The can of an outrunner motor holds the magnets and closes their field. It spins with the propeller at up to 10,545 rpm.

Heights are from the motor's mounting face:

- Fourteen magnet arcs, 25.66 across outside, stand from 6.5 to 18.5, on a closed ring of the same diameters that begins at 5.5. They weigh 8 g together. Each back is 4.2 wide and sends out about 0.7 T.
- The fixed flange below ends at 4.5.
- The rotor's cap has a spigot of 25.77, from 19 to 21, with a flat rim above it.
- The opening in the aircraft's body round the rotor is 29.6.

Air and some dust pass through. Four motors per aircraft, 40,000 cans a year.

The can must carry flux, so it is steel. Half of each magnet's flux crosses the wall between neighbours: 4.2 / 2 x 0.7 / 0.9 = 1.6 T in a wall of 0.9, which steel still carries. An outside of 27.5 leaves 1.05 a side in the body's opening.

The bore of 25.7 leaves 0.02 a side for the magnets' adhesive. The same bore grips the cap's spigot with 0.07 of interference, so one cut gives both fits and keeps them concentric. The can runs from 5 to 21: 0.5 clear of the flange below, and up against the cap's rim.

Free-cutting 11SMnPb30 tube is bored and parted on a lathe. Chamfers of 0.2 at the top lead the spigot in. The outside is painted against rust, with the bore masked.

The model, in CadQuery:

```python
"""Rotor can."""

import cadquery as cq

MOTOR_D = 27.5
STATOR_Z = 6.5
STACKS, CAN_BORE, CAN_Z, CAN_CHAMFER, CAP_SPIGOT = (12, 8), 25.7, 5, 0.2, 2


def can_top(stack):
    return STATOR_Z + stack + 0.5 + CAP_SPIGOT


def make_rotor_can(stack):
    return (
        cq.Workplane("XY", origin=(0, 0, CAN_Z))
        .circle(MOTOR_D / 2)
        .circle(CAN_BORE / 2)
        .extrude(can_top(stack) - CAN_Z)
        .faces(">Z")
        .edges()
        .chamfer(CAN_CHAMFER)
    )


result = make_rotor_can(STACKS[0])
```
